Each finger of a prosthetic hand hangs on a lug fixed to the palm plate. The origin is the knuckle axis; x points to the fingertips, y to the palm.

1. Plate: 3 mm thick, its palm face at y −4, its front edge at x −13. Clearance holes for M2 screws, entered from the back of the hand, at x −17 and −24.
2. Axle: 2.95 mm, sliding in during assembly, then held against turning and creeping. Access is from −y.
3. A 2 mm hardened pin for the finger's curl link, 6 mm from the axis, 30° from forward toward the back of the hand.
4. The finger's slot round the lug is 4.35 mm wide. Ahead of the axis, stay within 8.6 mm of it.
5. Worst load: 450 N toward the wrist, from axle and link pin together.

All lugs must line up on one axle. Volume is 48 a year.

The slot leaves room for a 4 mm thick lug, and an M2 thread in its edge then has 1 mm of metal on each side. That is thin, so I mill the lug from 7075-T6.

The 450 N pushes the lug toward the wrist. Two M2 screws alone could let it slip in their clearance holes. I give the foot a heel that hooks 2.8 mm down over the plate's front edge. A 2 mm relief hole in the inner corner lets it seat squarely. What remains in contact is 1.8 × 4 mm, so the pressure is about 62 MPa. The same edge lines up all the lugs before the screws are tightened.

The axle's bore is 3 mm with a lead-in, and an M2 set screw from the back holds the axle. The nose dips round the link's pin and keeps at least 1.3 mm of wall there; the pin is pressed into 1.98 mm.

CAD program (CadQuery, mm):

```python
"""Knuckle lug."""

import math
import cadquery as cq

PRESS = 0.02
LEAD_IN = 0.3
KNUCKLE = (84, 3)
PIVOT_D = 3
LINK_PIN_D = 2
LINK_CRANK = 6
LUG_PIN_ANGLE = -30
LUG_THICK = 4
LUG_SCREWS = (60, 67)
PLATE_END = 71
HEEL_DEPTH = 2.8
PLATE_Y = (-4, -1)

LUG_PIN = (LINK_CRANK * math.cos(math.radians(LUG_PIN_ANGLE)), LINK_CRANK * math.sin(math.radians(LUG_PIN_ANGLE)))


def outline(corners):
    """A sketch through corners (u, v), or (u, v, radius) where one is rounded."""
    points = [c[:2] for c in corners]
    sketch = cq.Sketch().polygon(points + points[:1])
    for u, v, radius in (c for c in corners if len(c) > 2):
        sketch = sketch.reset().vertices(cq.selectors.NearestToPointSelector((u, v, 0))).fillet(radius)
    return sketch.reset()


# Its heel bears on the palm frame's front edge, which lines the four lugs up and takes the grip's pull
foot, back, heel = PLATE_Y[1] - KNUCKLE[1], LUG_SCREWS[0] - 3.5 - KNUCKLE[0], PLATE_END - KNUCKLE[0]
profile = outline([(back, foot), (heel, foot), (heel, foot - HEEL_DEPTH), (heel + 2, foot - HEEL_DEPTH), (heel + 5, foot, 2.1), (2.6, foot, 2.1), (5.7, -6.2, 2.5), (8.5, -3.1, 2.3), (3.3, 3.6, 3.5), (back, 3.6, 1)])

lug = (
    cq.Workplane("XY")
    .placeSketch(profile)
    .extrude(LUG_THICK)
    .faces(">Z")
    .workplane(origin=(0, 0, 0))
    .moveTo(heel, foot)
    .hole(2)
    .moveTo(*LUG_PIN)
    .hole(LINK_PIN_D - PRESS)
    .faces("<Z")
    .workplane(origin=(0, 0, 0))
    .cskHole(PIVOT_D, PIVOT_D + 2 * LEAD_IN, 90)
)
lug = lug.cut(cq.Workplane("XZ", origin=(0, 0, LUG_THICK / 2)).circle(1).extrude(5))
lug = lug.cut(
    cq.Workplane("XZ", origin=(0, foot, LUG_THICK / 2))
    .pushPoints([(x - KNUCKLE[0], 0) for x in LUG_SCREWS])
    .circle(1)
    .extrude(-9)
)

result = lug
```
